Design the inner face of a delivery robot's lid. It ties together the hinge arm, the lock's catch and the thin outer skin.

Use x forward and y left from the robot's axis. The outer skin is a 3 mm ABS cap whose edge stands on this panel all round. It runs from x -175 to 86, 153 mm to each side, with a bowed front and clipped rear corners. The hinge arm bears on the underside, with M4 screws at x -153 and -140, y ±30. The catch lies on the upper side, with M4 screws at x 52, y ±8. Its leg, 46 mm wide and 1.5 mm thick, goes down through the panel at x 72, centred on y -7, with a bend of 1.5 mm inside radius.

A soft gasket presses on the underside in a band that starts at x 63 in front and y ±138 at the sides. Prying pulls the catch down with 150 N. 200 a year.

This panel is the lid's structure, so I make it 4 mm ABS where the skin has 3. ABS also bonds well to the ABS skin. It is flat, and all of it is routed, the slot with a cutter of 3 mm at most for its 1.5 mm corners. It must not be laser cut: ABS melts and chars at the edge, and its fumes contain hydrogen cyanide.

Around the upper edge runs a step 3.7 mm wide and 2 mm deep. The skin's 3 mm wall stands in it with 0.7 mm to spare, which locates the two parts while the adhesive sets and hides the joint.

The catch's leg passes a slot of 5 x 49 mm. The slot reaches behind the leg far enough to clear the inside of its bend, so the catch lies flat. Under prying, the catch presses on the panel right beside the slot, and the screws only hold it in place. All screw holes are 4.5 mm.

The underside also has a groove, 6 mm wide and 1 mm deep. It stays more than 20 mm inside the gasket's band, so the seal runs on smooth sheet.

The model, in OpenSCAD:

```openscad
// Lid panel. The lid's inner skin, which carries tongue and keeper; the lid's edge stands in its rebate

$fn = 96;
ARC_STEPS = 48;  // per rounded corner, fine enough for the front's large radius
EPS = 0.01;

WALL = 3;  // formed and printed covers
LID_HALF = [[99, 0, 650], [69, 151, 22], [-136, 153, 20], [-175, 102, 26]];  // x, y, corner radius
LID_PANEL_T = 4;
CLEAR_M4 = 4.5;  // clearance hole, ISO 273
// the lid panel's step for the lid; the groove in its face
REBATE = 2;
REBATE_PLAY = 0.7;
BORDER = [-122, 38, 116, 30];  // back, front, half width, corner radius
HINGE_X = -201;
TONGUE_SCREWS = [for (x = [48, 61], y = [30, -30]) [x, y]];  // from the hinge axis
KEEPER_X = 72;
KEEPER_Y = -7;
KEEPER_W = 46;
KEEPER_SCREW = [52, 8];

LID_SCREWS = [for (p = TONGUE_SCREWS) [HINGE_X + p[0], p[1]]];
PANEL_STEP = WALL + REBATE_PLAY;
BORDER_W = 6;
BORDER_DEEP = 1;


function pair(p) = [p, [p[0], -p[1]]];

// The corners of an outline that is symmetric about its x axis.
function whole(half) = concat(
    half,
    [for (i = [len(half) - 1:-1:0]) if (half[i][1] != 0) [half[i][0], -half[i][1], half[i][2]]]
);

function bin_corners(back, front, half, radius) =
    whole([[front, half, radius], [back, half, radius]]);

function xy(corner) = [corner[0], corner[1]];
function unit(v) = v / norm(v);

// A face with rounded corners, given anticlockwise.
module outline(corners) {
    n = len(corners);
    polygon([
        for (k = [0:n - 1])
            let (
                point = xy(corners[k]),
                radius = corners[k][2],
                come = unit(point - xy(corners[(k + n - 1) % n])),
                go = unit(xy(corners[(k + 1) % n]) - point),
                turn = acos(come * go),
                along = unit(come + go),
                centre = point + [-along[1], along[0]] * radius / cos(turn / 2),
                start = atan2(come[1], come[0]) - 90
            )
            for (i = [0:ARC_STEPS])
                let (a = start + turn * i / ARC_STEPS)
                centre + radius * [cos(a), sin(a)]
    ]);
}

module lid_panel_holes() {
    for (p = concat(LID_SCREWS, pair(KEEPER_SCREW)))
        translate(p) circle(d = CLEAR_M4);
    translate([KEEPER_X - 0.5, KEEPER_Y])
        offset(r = 1.5) offset(delta = -1.5)
            square([5, KEEPER_W + 3], center = true);
}

module border() {
    corners = bin_corners(BORDER[0], BORDER[1], BORDER[2], BORDER[3]);
    difference() {
        outline(corners);
        offset(delta = -BORDER_W) outline(corners);
    }
}

module panel() {
    difference() {
        union() {
            linear_extrude(LID_PANEL_T - REBATE)
                outline(whole(LID_HALF));
            linear_extrude(LID_PANEL_T)
                offset(delta = -PANEL_STEP) outline(whole(LID_HALF));
        }
        translate([0, 0, -EPS])
            linear_extrude(LID_PANEL_T + 2 * EPS) lid_panel_holes();
        translate([0, 0, -EPS])
            linear_extrude(BORDER_DEEP + EPS) border();
    }
}

panel();
```
